Eight microfibre strips, evenly spaced, hang from this core and wipe a solar panel as it turns at 170 rpm. Each strip is 1.5 mm cloth folded round a 5 mm cord, so its root is a bead 8 mm across with a double layer 3 mm thick leading out. Strips must slide out lengthwise for replacement, and must not pull out sideways. The bead's centre runs 19 mm from the axis. The core is 950 mm long. At each end a hub centres on a 26.7 mm spigot and is held by four M3 screws, 21 mm from the axis and halfway between strips. Driving torque is 0.8 N m, in dry dust outdoors. Two a robot, 200 a year.

Eight undercut slots 950 mm long can hardly be cut, but a die gives them all at once. 200 cores are 190 m of section a year, enough for one extrusion run in 6063-T6.

Each slot is 8.6 mm round, for an 8 mm bead that has to slide. Its neck is 3.5 mm: the double cloth passes, and the 5 mm cord can't, even bare. With an outside diameter of 50 mm the lips at the neck are about 2 mm deep, and their outer edges are rounded so that they don't cut the cloth.

Round the slots the wall is 1.2 mm. Its inner faces leave a 27 mm bore, which centres the 26.7 mm spigot. Four solid bosses between the slots take M3 threads 12 mm deep at each end. The core is sawn, drilled and tapped in a jig, and anodised with the threads masked.

The model, in CadQuery:

```python
"""Roller core."""

import math
import cadquery as cq

TAP_DRILL = {3: 2.5, 4: 3.3, 5: 4.2, 6: 5, 8: 6.8}
THREAD_RUN_OUT = 4
DRILL_POINT = 0.6
CLOTH_L = 950
CORE_D, CORE_WALL, FINS = 50, 1.2, 8
SLOT_R, SLOT_D, NECK_W, PORT_R, PORT_BOSS, PORT_DEPTH = 19, 8.6, 3.5, 21, 3, 12
PORT_W, VOID_R = 9, 0.8


def tapped_port(size, depth):
    """A blind thread that goes in along +z, with its drilled run-out and point."""
    r, end = TAP_DRILL[size] / 2, depth + THREAD_RUN_OUT
    return (
        cq.Workplane("XZ")
        .polyline([(0, 0), (size / 2, 0), (size / 2, depth), (r, depth), (r, end), (0, end + DRILL_POINT * r)])
        .close()
        .revolve(360, (0, 0, 0), (0, 1, 0))
    )


def around(r, count, start=0):
    return [(r * math.cos(a), r * math.sin(a)) for a in (math.radians(start + 360 * k / count) for k in range(count))]


PORTS = around(PORT_R, 4, 180 / FINS)


def base():
    return cq.Workplane("XY", origin=(0, 0, -CLOTH_L / 2))


def slots(diameter, width):
    """The round slots and their necks, open to the outside."""
    beads = base().polarArray(SLOT_R, 0, 360, FINS).circle(diameter / 2).extrude(CLOTH_L)
    necks = (
        base()
        .polarArray(SLOT_R, 0, 360, FINS)
        .rect(CORE_D / 2, width, centered=(False, True))
        .extrude(CLOTH_L)
    )
    return beads.union(necks)


def outside_ports(edge):
    return math.hypot(edge.Center().x, edge.Center().y) > PORT_R


def core_void():
    """The hollow of the tube, around the slot walls and the port bosses."""
    bosses = (
        base()
        .polarArray(PORT_R - PORT_BOSS, 180 / FINS, 360, len(PORTS))
        .rect(CORE_D / 2, PORT_W, centered=(False, True))
        .extrude(CLOTH_L)
    )
    return (
        base()
        .circle(CORE_D / 2 - CORE_WALL)
        .extrude(CLOTH_L)
        .cut(slots(SLOT_D + 2 * CORE_WALL, SLOT_D + 2 * CORE_WALL))
        .cut(bosses)
        .edges("|Z")
        .filter(outside_ports)
        .fillet(VOID_R)
    )


def make_roller_core():
    """A tube with eight beaded slots and four screw ports."""
    core = (
        base()
        .circle(CORE_D / 2)
        .extrude(CLOTH_L)
        .cut(slots(SLOT_D, NECK_W))
        .edges("|Z")
        .filter(outside_ports)
        .fillet(VOID_R)
        .cut(core_void())
    )
    port = tapped_port(3, PORT_DEPTH)
    far_port = port.mirror("XY")
    for x, y in PORTS:
        core = core.cut(port.translate((x, y, -CLOTH_L / 2)))
        core = core.cut(far_port.translate((x, y, CLOTH_L / 2)))
    return core


result = make_roller_core()
```
